- Front section of a 184 mm round pressure hull, in sea water at 2.0 MPa. 40 a year.
- Datum: aft shoulder, x forward. The fore shoulder is at 280.
- A ring's spigot enters 34 mm at each end: 173.8 across for the first 12, then 171.9, with two O-rings made for a 172 bore from 17.5 on. The ring's rib outside the shoulder, 178.8 across, is to be covered for nearly 5.
- 8 mm inside each shoulder: six countersunk M4 at 60 degrees, one at the top, and two upright M5 at the belly, 14 either side.
- Thruster bracket on each flank (56 N): M4 at x 212 and 236, 14.5 degrees above and below level.
- Face-sealed M10 x 1.5 fittings at x 148, 185 and 222, 38 degrees either side of the keel.
- Handle on top: 10 mm legs at x 108 and 200, 300 N.
- A rack 146 across slides in to x 142.
- Zinc anodes protect the hull. The stainless joint screws bond the tube to them, under 1 ohm.

The countersunk joint screws set the basic wall, not pressure: at 6 mm the hoop stress is 2.0 x 92 / 6 = 31 MPa, low for 6061-T6. Nor does the wall buckle: even a long tube with no rings in it would hold 69000 x (6 / 89)^3 / (4 x 0.89) = 5.9 MPa. Six millimetres can't hold blind M4 threads or an M10 port, though. All of those, and both handle legs, lie between x 103 and 238, so I leave one thick band there, from 100 to 242, bored to 160. The wall becomes 12, the bracket holes keep 3 under the drill's point, and the rack still passes.

The tube is turned. The handle is welded into seats 1 mm deep before boring, so that the seal bores are cut after the weld has pulled. Each mouth opens to 174 over the screws, then slopes at 20 degrees into the 172 bore, so the O-rings climb in without being cut. Ports get flat spot faces 21 across. Two opposed slots in each end take a blade to start the spigot out. Paint keeps the sea off the outside, save in the joint screws' countersinks. Those are masked and stay bare, so that the screws bond the tube to the zinc anodes, which guard the metal that the sea still reaches.

The model, in FreeCAD:

```python
"""Front tube."""

import math
import FreeCAD as App
import Part
from FreeCAD import Vector

HULL_R = 92
SEAL_R, LAND_R = 86, 87  # seal bore and the wider bore under the joint screws
THICK_R = 80
FRONT_THICK = (100, 242)
END_TUBE, MID_TUBE = 280, 260  # between the shoulders
RIB_R = 89.4
LIP = 4.9
RING_BAND = 10
BULKHEAD_BAND = 5
CONE_END = 275  # seams placed for tubes under 300 long
REAR_X = CONE_END + BULKHEAD_BAND
MID_X = REAR_X + END_TUBE + RING_BAND
FRONT_X = MID_X + MID_TUBE + RING_BAND
LAND = 13
LEAD_IN, EDGE = 20, 0.4  # slope that an O-ring climbs; edge break
ROW = 8  # joint screws from a tube's shoulder
ALL_ROUND = (30, 90, 150, 210, 270, 330)
JOINT_SUNK = 0.8  # heads of the hull's countersunk screws under the face
PRY_W, PRY_DEEP, PRY_CORNER, PRY_BEARINGS = 16, 2.5, 3.3, (52, 232)  # two opposed slots for a blade in each tube end, past its shoulder
PORT_FACE_D, PORT_FACE_R, PORT_BEARINGS = 21, 91.3, (232, 308)  # spot faces of the M10 ports
FRONT_PORT_X, SERVICE_PORT_X, LAMP_PORT_X = 988, 1025, 1062  # motor cables, vent and payload, lamp cables: all ahead of the rack
HANDLE_D = 10
HANDLE_SPAN = 92
HANDLE_SEAT = 1
FRONT_HANDLE_X = 994
FRONT_THRUSTER_X = 1025
FRONT_PAD_SCREWS = [(x, a) for x in (27, 51) for a in (-14.5, 14.5)]
SADDLE_SCREW_Y = 14
M4_HULL = dict(d=3.3, depth=7.9, tap=4, tap_depth=6.8)
M4_JOINT = dict(d=4.5, countersink=8.96 + 2 * JOINT_SUNK)
X = Vector(1, 0, 0)
Z = Vector(0, 0, 1)


def outward(bearing):
    return Vector(0, math.cos(math.radians(bearing)), math.sin(math.radians(bearing)))


def on_hull(x, bearing, r):
    return X * x + outward(bearing) * r


def hole(at, along, **sizes):
    return dict(at=at, along=along, **sizes)


def tapped_through(size, drill, wall):
    pitch = size - drill
    return dict(d=drill, depth=wall + 4 * pitch, tap=size, tap_depth=wall + 2.2 * pitch)


def polygon(points):
    """A face through corners."""
    return Part.Face(Part.makePolygon(points + points[:1]))


def drill(tube, holes):
    """Cuts drilled, tapped and countersunk holes into the tube."""
    tools = []
    for h in holes:
        r, top = h["d"] / 2, 1
        side = [(r, h["depth"]), (0, h["depth"] + r * math.tan(math.radians(31))), (0, -top)]
        if "tap" in h:
            side += [(h["tap"] / 2, -top), (h["tap"] / 2, h["tap_depth"]), (r, h["tap_depth"])]
        elif "countersink" in h:
            side += [(h["countersink"] / 2 + top, -top), (r, h["countersink"] / 2 - r)]
        else:
            side += [(r, -top)]
        tool = polygon([Vector(a, 0, b) for a, b in side]).revolve(Vector(), Z, 360)
        tool.Placement = App.Placement(h["at"], App.Rotation(Z, h["along"]))
        tools.append(tool)
    return tube.cut(tools)


def tube_mouth(end, way):
    """(x, r) from the tip of a tube's lip inward: shoulder, screw land, lead-in, seal bore."""
    ramp = (LAND_R - SEAL_R) / math.tan(math.radians(LEAD_IN))
    return [(end + way * s, r) for s, r in ((-LIP, RIB_R + 0.1 + EDGE), (EDGE - LIP, RIB_R + 0.1), (0, RIB_R + 0.1),
                                (0, LAND_R + EDGE), (EDGE, LAND_R), (LAND + EDGE, LAND_R), (LAND + EDGE + ramp, SEAL_R))]


def band(aft, fore, r):
    return [(aft, r - EDGE), (aft + EDGE, r), (fore - EDGE, r), (fore, r - EDGE)]


def bore_step(x, way, slope=2):
    """(x, r) from the seal bore over a broken edge onto a thick band, which lies that way from x."""
    return [(x - way * slope, SEAL_R), (x, THICK_R + EDGE), (x + way * EDGE, THICK_R)]


def tube_section(length, thick):
    step = bore_step(thick[1], -1) + bore_step(thick[0], 1)[::-1]
    return band(-LIP, length + LIP, HULL_R) + tube_mouth(length, -1) + step + tube_mouth(0, 1)[::-1]


def joint_holes(x):
    """One row of joint screws: clearance holes in a tube."""
    return [hole(on_hull(x, a, HULL_R), -outward(a), depth=7, **M4_JOINT) for a in ALL_ROUND]


def saddle_holes(x):
    return [hole(Vector(x, y, -math.sqrt(HULL_R ** 2 - y * y)), Z, d=5.5, depth=7) for y in (SADDLE_SCREW_Y, -SADDLE_SCREW_Y)]


def pad_holes(x, screws):
    return [hole(on_hull(x + dx, a + side, HULL_R), -outward(a + side), **M4_HULL) for side in (0, 180) for dx, a in screws]


def port_hole(x, bearing):
    return hole(on_hull(x, bearing, PORT_FACE_R), -outward(bearing), **tapped_through(10, 8.5, PORT_FACE_R - THICK_R))


def port_face(x, bearing):
    """The spot face of a port, with its low rim broken at 45 degrees."""
    return Part.makeCone(PORT_FACE_D / 2, PORT_FACE_D / 2 + 1, 1, on_hull(x, bearing, PORT_FACE_R), outward(bearing))


def pry_slots(tube, length):
    """Cuts the slots in both ends of the tube, and breaks their rims: a blade twisted in each starts the spigot out of its seals."""
    half = LIP + PRY_DEEP
    slot = Part.makeBox(2 * half, PRY_W, HULL_R - SEAL_R + 1, Vector(-half, -PRY_W / 2, SEAL_R))
    slot = slot.makeFillet(PRY_CORNER, [e for e in slot.Edges if e.BoundBox.ZLength > 1])
    tube = tube.cut([slot.translated(X * x).rotated(Vector(), X, a - 90) for x in (-LIP, length + LIP) for a in PRY_BEARINGS])
    # short edges that lie wholly on the hull's surface
    rims = [e for e in tube.Edges
            if e.Length < PRY_W and all(math.hypot(v.Y, v.Z) > HULL_R - 0.01 for v in e.Vertexes)]
    return tube.makeChamfer(EDGE, rims)


ports = [x - FRONT_X for x in (FRONT_PORT_X, SERVICE_PORT_X, LAMP_PORT_X)]
handle = FRONT_HANDLE_X - FRONT_X
holes = joint_holes(ROW) + saddle_holes(ROW) + joint_holes(END_TUBE - ROW)
holes += saddle_holes(END_TUBE - ROW) + pad_holes(FRONT_THRUSTER_X - FRONT_X, FRONT_PAD_SCREWS)
holes += [port_hole(x, a) for x in ports for a in PORT_BEARINGS]

section = polygon([Vector(x, r, 0) for x, r in tube_section(END_TUBE, FRONT_THICK)])
tube = section.revolve(Vector(), X, 360)
tube = tube.cut([port_face(x, a) for x in ports for a in PORT_BEARINGS])
tube = tube.cut([Part.makeCylinder(HANDLE_D / 2 + 0.1, 4, Vector(handle + side * HANDLE_SPAN / 2, 0, HULL_R - HANDLE_SEAT))
                 for side in (1, -1)])
tube = pry_slots(tube, END_TUBE)

result = drill(tube, holes)
Part.show(result)
```
